On a robot's tool shaft a link rides on two ball bearings, so that the shaft turns and the link does not. This nut clamps the bearings' inner rings on a sleeve, and turns with the shaft.

Distances in mm from the link's end face, outward along the shaft:
- at 0, the first bearing: inner ring 40 to 44.8 across, and round it the still outer ring, to 52;
- from 2 to 7, the sleeve's male thread M40x1.5;
- from 7 to 10, two loose half rings, 38 across, in a groove of the 32 shaft. They take the end-stop blows, and nothing else keeps them in;
- from 17, the customer's gripper hub.

It can be turned only from its outer end. Dry hall, bare hands; 800 a year.

The nut has two jobs: to clamp the inner rings, and to cage the half rings. It is turned from C45 and nickel plated, since hands and grippers come near it.

It is 10 mm long, so it covers the half rings fully and stays 7 mm short of the gripper. The thread runs 8 mm in from the clamping end and engages 5 mm of the sleeve's, over three turns. The last 2 mm are a plain bore of 38.4 mm. That reaches over the 38 mm half rings with 0.2 mm all round, so they cannot leave their groove while the nut is on. Medium threadlocker on the thread keeps it from working loose.

The clamping face is a step 44 mm across and 0.5 mm high. It touches the inner ring only; the 50 mm body behind it stays clear of the still outer ring.

Two 2.5 mm holes on a 45.5 mm circle take a face spanner from the outer end.

The model, in CadQuery:

```python
"""Lock nut. M40 x 1.5, turned with a face spanner. Its plain end reaches over the half rings, and keeps them in their groove.

The clamping face lies on z = 0, at the link's end face, and outward along the shaft is -z.
The edges that a hand meets are broken by 0.4, which the model leaves out."""

import cadquery as cq

LINK_BEARING = (40, 52, 7)
SLEEVE_D = 50
SLEEVE_STEP = (44, 0.5)
LOCK_NUT_T = 10

LOCK_PIN_HOLES, LOCK_PIN, LOCK_THREAD, LOCK_CORE = (45.5, 2), (2.5, 4), 8, 38.4

nut = (
    cq.Workplane("XY", origin=(0, 0, -LOCK_NUT_T))
    .circle(SLEEVE_D / 2)
    .extrude(LOCK_NUT_T - SLEEVE_STEP[1])
    .faces(">Z")
    .workplane()
    .circle(SLEEVE_STEP[0] / 2)
    .extrude(SLEEVE_STEP[1])
    .faces(">Z")
    .workplane()
    .cboreHole(LOCK_CORE, LINK_BEARING[0], LOCK_THREAD)
    .faces("<Z")
    .workplane()
    .polarArray(LOCK_PIN_HOLES[0] / 2, 0, 360, LOCK_PIN_HOLES[1])
    .hole(*LOCK_PIN)
)

result = nut
```
